Each jaw of a gripper runs on crossed rollers, 3 mm in diameter, and needs a raceway on both sides; at two jaws a gripper that makes 2,400 a year. Take x from the jaw's inner end, y from its middle and z from the flat deck that the piece sits on: the rollers' centres lie at y ±6.75, z 2.5, between x 2.6 and 21.4, and enter from the outer end; the fixed raceways opposite begin at y ±7.25; M2 threads in the deck lie at x 4.5 and 19.4, a 2.99 mm driver pin stands at x 12, and a web of the jaw, 7.5 mm wide, rises at x 26. A fixed pin, 2 mm in diameter, crosses between the jaws at z 2.5 and reaches x 1 when they are closed. There is 6.2 mm of height above the deck (5.8 mm past x 26, under the jaw's overhanging end), a roller may press with 680 N, the pin with 222 N along x, and both jaws of a gripper must fit the same fixed raceways without play.

Two separate raceways would each have to be set parallel on the jaw. One block with both vees gets that from the grinder, and the two of a gripper are ground end to end to one width. The material is 100Cr6, milled soft and hardened to 61 HRC for the 680 N roller load. The fork and the driver pin's hole are wire-cut to size after hardening, which can shift them by more than their 0.01 to 0.015 mm of play.

The block is 26 x 12.5 x 5 mm, from x 1.3 to 27.3, so the rollers stay on it through the whole travel and it clears the fixed pin between the closed jaws by 0.3 mm. Each vee is 90 degrees with a relief 1 mm wide at its bottom, and has a lead-in at the outer end, where the rollers enter.

A 3 mm hole on the driver pin places the block along x. A fork at the outer end, 7.515 mm wide, straddles the web with 0.015 mm of play and keeps the block straight. It leaves 1 mm free in front of the web, so only the pin sets the position. Two counterbored holes take the M2 screws.

CAD program (FreeCAD, mm):

```python
"""Jaw rail. Both raceways of a jaw in one piece; x counts from the jaw's inner end, z from its deck."""

import FreeCAD as App
import Part
from FreeCAD import Vector
from math import sqrt

DOWN = Vector(0, 0, -1)
LEAD_IN = 0.3
EDGE_BREAK = 0.2

JAW_W = 12.5
GROOVE_DEPTH = 2.5
WEB_W = JAW_W - 2 * GROOVE_DEPTH
RAIL_SCREW_X = (4.5, 19.4)
PIN_D = 3
DRIVER_X = 12
CLOSE = 0.015
ROLLER_D = 3
RAIL_H = 5
RAIL_GAP = 1
JAW_RAIL_X, JAW_RAIL_L = 1.3, 26  # the two of a gripper are ground end to end, to one width
FORK_W, FORK_L, FORK_R = WEB_W + CLOSE, 2.3, 1  # straddles the jaw's web, and so clocks the rail about the driver pin
PRELOAD = 0.001  # at each contact: 50 N a roller
VEE_DEPTH = (ROLLER_D / 2 - PRELOAD) * sqrt(2) - RAIL_GAP / 2  # 90 degrees, to its sharp apex
VEE_RELIEF_W, VEE_RELIEF_DEPTH, VEE_MOUTH = RAIL_GAP, 1.6, VEE_DEPTH + LEAD_IN
# Depths count from the face
RAIL_PIN_HOLE = {"d": PIN_D, "depth": RAIL_H + 0.5, "mouth": 3.6}
RAIL_SCREW_HOLE = {"d": 2.3, "depth": RAIL_H + 0.5, "counterbore": 4.1, "counterbore_depth": 1.5}
SIDES = (1, -1)
JAW_RAIL_HOLES = [
    (RAIL_SCREW_HOLE, [Vector(x, 0, RAIL_H) for x in RAIL_SCREW_X]),
    (RAIL_PIN_HOLE, [Vector(DRIVER_X, 0, RAIL_H)])]


def countersink(part, mouth, d, point):
    """Chamfers a hole of diameter d at point, at 45 degrees."""
    return part.cut(Part.makeCone(mouth / 2, d / 2 - 0.1, (mouth - d) / 2 + 0.1, point, DOWN))


def drill(part, table):
    """Cuts the holes of a table into the part."""
    for hole, points in table:
        for p in points:
            part = part.cut(Part.makeCylinder(hole["d"] / 2, hole["depth"], p, DOWN))
            if "counterbore" in hole:
                part = part.cut(Part.makeCylinder(hole["counterbore"] / 2, hole["counterbore_depth"], p, DOWN))
            if "mouth" in hole:
                part = countersink(part, hole["mouth"], hole["d"], p)
    return part


def cut_vee(part, s):
    """Cuts a raceway along x into the side s of the part, with a lead-in at its +x end."""
    half = VEE_RELIEF_W / 2
    # The apex gives way to a flat-bottomed run-out for the wheel
    profile = [
        (-VEE_DEPTH, 0),
        (-half, VEE_DEPTH - half),
        (-half, VEE_RELIEF_DEPTH),
        (half, VEE_RELIEF_DEPTH),
        (half, VEE_DEPTH - half),
        (VEE_DEPTH, 0)]
    points = [Vector(JAW_RAIL_X, s * (JAW_W / 2 - depth), RAIL_H / 2 + w) for w, depth in profile]
    vee = Part.Face(Part.makePolygon(points + points[:1])).extrude(Vector(JAW_RAIL_L, 0, 0))
    end = Vector(JAW_RAIL_X + JAW_RAIL_L, s * JAW_W / 2, RAIL_H / 2)
    lead_in = Part.makeCone(VEE_MOUTH, 0, VEE_MOUTH, end, Vector(0, -s, 0))
    return part.cut(vee).cut(lead_in)


rail_end = JAW_RAIL_X + JAW_RAIL_L
rail = Part.makeBox(JAW_RAIL_L, JAW_W, RAIL_H, Vector(JAW_RAIL_X, -JAW_W / 2, 0))

fork = Part.makeBox(2 * FORK_L, FORK_W, RAIL_H, Vector(rail_end - FORK_L, -FORK_W / 2, 0))
fork = fork.makeFillet(FORK_R, [e for e in fork.Edges if e.BoundBox.ZLength > RAIL_H / 2
                                and e.BoundBox.YLength < 0.01 and e.BoundBox.XLength < 0.01])
rail = rail.cut(fork)

tips = [e for e in rail.Edges
        if abs(e.CenterOfMass.x - rail_end) < 0.001
        and abs(abs(e.CenterOfMass.y) - FORK_W / 2) < 0.001
        and abs(e.CenterOfMass.z - RAIL_H / 2) < 0.001]
rail = rail.makeChamfer(EDGE_BREAK, tips)

for s in SIDES:
    rail = cut_vee(rail, s)
rail = drill(rail, JAW_RAIL_HOLES)

result = rail.removeSplitter()
Part.show(result)
```
